This is the side wall of a drone's battery box, 200 a year. It closes the box, lets cooling air reach two warm battery packs, and hangs the box's lower frame from its upper rail. Allow 660 N per side, shared by the upper three screws.

Datum: mid-length of the box, at the underside of its floor.
- Rails with M4 threads at -130, 0 and 130 mm along, at heights 9 and 161. The rails are 300 mm long.
- Corner posts with M4 threads at ±217 along, at heights 34 and 150.
- End panels start at ±223.
- Overhead, the body's shell has its underside at 165. It is open within ±186 along, where the deck above is at 167.
- The shell's opening leaves 4 mm outside the rails' faces.

It works outdoors, in rain and rotor wash.

The wall is flat and its stress is low, so 2 mm phenolic laminate, cut on a router, does the job and is light. A laser would char the edges and give off phenol and formaldehyde. The cutter rounds the two inner corners beside the raised edge, where the shell is open. The laminate takes up water at its cut edges, so these are varnished against the rain.

The upper screws decide the outline. Each carries 660 / 3 = 220 N, which is 27.5 MPa in bearing on a 4 mm screw. The panel hangs on them, so the strip above each hole matters. The panel is 445 mm long and 164.5 mm high, to pass under the shell, and that would leave only 1.25 mm above the holes. Over the 300 mm length of the rail it therefore rises to 166.5 mm, through the shell's opening. The strip becomes 3.25 mm and sees about 17 MPa in shear.

Thirteen upright slots, 104 by 10 mm at 30 mm pitch, let air through. They run in the direction of the load, and the 20 mm webs between them carry it straight up. Ten 4.5 mm holes match the frame.

The end panels stand 446 mm apart. A side that filled the whole space would hold them off the corner posts as soon as it was cut slightly long, or swelled in the wet. At 445 mm it leaves 0.5 mm at each end: 0.25 mm for the play in the holes, and as much again for cutting and swelling. The corner posts lie behind these gaps and cover them.

CAD program (CadQuery, mm):

```python
"""Box side, drawn lying flat: X runs along the box from its mid-length, Y is the height above the floor's underside, Z the thickness, outward."""

import cadquery as cq

BOTH = (1, -1)
CLEAR = {3: 3.4, 4: 4.5, 5: 5.5, 6: 6.6}
ARM_Z = 1015
ROOT_H = 46
PLATE_T = 3
DECK = ROOT_H / 2 + PLATE_T
SHELL_T = 2
CROSS_Z = 812
CROSS_D = 20
BOX_L = 450
PANEL_T = 2
END_GAP = 0.5  # to each end panel
BOX_FLOOR_T = 3
BAR = 12
BOX_Z, BOX_TOP = CROSS_Z + CROSS_D / 2, ARM_Z - DECK - SHELL_T - 0.5
BOX_H = BOX_TOP - BOX_Z
BAR_Y = BOX_L / 2 - PANEL_T - BAR / 2
BOX_RAIL_L = 300
RAIL_SIDE_SCREWS = (-130, 0, 130)
POST_SIDE_SCREWS = (34, 150)
VENT_PITCH, VENT_COUNT, VENT_SIZE = 30, 13, (104, 10)

RAIL_HEIGHTS = (BOX_FLOOR_T + BAR / 2, ARM_Z - DECK - BAR / 2 - BOX_Z)
SIDE_SCREWS = [(y, z) for y in RAIL_SIDE_SCREWS for z in RAIL_HEIGHTS] + [(s * BAR_Y, z) for s in BOTH for z in POST_SIDE_SCREWS]

panel = (
    cq.Workplane("XY")
    .box(BOX_L - 2 * (PANEL_T + END_GAP), BOX_H, PANEL_T, centered=(True, False, False))
    .edges("|Z")
    .fillet(1)
)
rail_tab = (
    cq.Workplane("XY")
    .box(BOX_RAIL_L, BOX_H + SHELL_T, PANEL_T, centered=(True, False, False))
    .edges("|Z and >Y")
    .fillet(1)
)
vents = (
    cq.Workplane("XY", origin=(0, BOX_H / 2, 0))
    .rarray(VENT_PITCH, 1, VENT_COUNT, 1)
    .slot2D(*VENT_SIZE, angle=90)
    .extrude(PANEL_T)
)
screws = cq.Workplane("XY").pushPoints(SIDE_SCREWS).circle(CLEAR[4] / 2).extrude(PANEL_T)

result = panel.union(rail_tab).cut(vents).cut(screws)
```
